- Job: the stiff back of a bottle guide. One runs along each side of a 1,305 mm conveyor and carries a replaceable plastic facing.
- Datum: mid-length and mid-height of the rail; the conveyor's ends lie 652 mm either way.
- Held by two horizontal 12 mm rods at ±394 mm, square to the rail, each with an M4 thread in its end.
- Facing: polyethylene, 22 mm high and 4 mm thick, on the bottle side. Its back can be shaped to suit. It grows about 7 mm between 5 and 40 °C and must not bow, and nothing may stand out of it towards the bottles.
- Room in height: clamp jaws pass 12 mm below the datum, and the capping wheels 12 mm above.
- Load: 10 N sideways from a bottle, anywhere.
- 400 a year; the same piece for both sides. Wiped damp.

The height is nearly given: 22 mm leaves 1 mm to the jaws and 1 mm to the wheels. The stiffness has to come from depth, so the section is a channel 10 mm deep behind the facing, with a 4 mm web, 2.5 mm flanges and small lips. Its mouth is 13 mm high, so the 12 mm rods enter and bear on the web.

At 1,270 mm long the ends reach 241 mm past the rods. With about 1,450 mm⁴, 10 N on a tip bends it some 2 mm, which a bottle guide can bear.

A dovetail tongue, 2 mm high, holds the facing along its whole length yet lets it slide. The rod screws are countersunk into the tongue, so the facing covers them. M3 threads at ±605 mm let the facing be pinned at one end on either side of the conveyor.

Aluminium 6063-T6 is extruded to this section, sawn, drilled and anodised.

The part in OpenSCAD (millimetres):

```openscad
// Guide rail.

$fn = 96;

BOTH = [-1, 1];
CLEAR_4 = 4.5;
BRACKET_X = 394;
TONGUE = 2;
RAIL_L = 1270;
RAIL_H = 22;
RAIL_WEB = 4;
RAIL_DEPTH = 10;
eps = 0.01;

ROD_HOLES = [for (s = BOTH) s * BRACKET_X];
FACE_HOLES = [for (s = BOTH) s * 605];

function dovetail(play) = [
    [TONGUE, 6.5 + play],
    [TONGUE - 0.4, 6.5 + play],
    [0.4, 5 + play],
    [0, 5 + play]
];

h = RAIL_H / 2;
w = RAIL_WEB;
d = RAIL_DEPTH;
half = [
    each dovetail(0),
    [0, h], [-d, h], [-d, 6.5], [2 - d, 6.5], [2 - d, h - 2.5], [-w, h - 2.5]
];

module profile() {
    polygon([
        each half,
        for (i = [len(half) - 1 : -1 : 0]) [half[i][0], -half[i][1]]
    ]);
}

module hole(dia) {
    translate([0, 0, -eps])
        cylinder(d = dia, h = TONGUE + RAIL_DEPTH + 2 * eps);
}

// 90 degree countersink
module csk_hole(dia, csk_dia) {
    hole(dia);
    translate([0, 0, -eps])
        cylinder(r1 = csk_dia / 2 + eps, r2 = 0, h = csk_dia / 2 + eps);
}

difference() {
    rotate([90, 0, 90])
        linear_extrude(height = RAIL_L, center = true)
            profile();

    for (x = ROD_HOLES)
        translate([x, TONGUE, 0])
            rotate([90, 0, 0])
                csk_hole(CLEAR_4, 2 * 1.12 * 4);

    for (x = FACE_HOLES)
        translate([x, TONGUE, 0])
            rotate([90, 0, 0])
                hole(3);
}
```
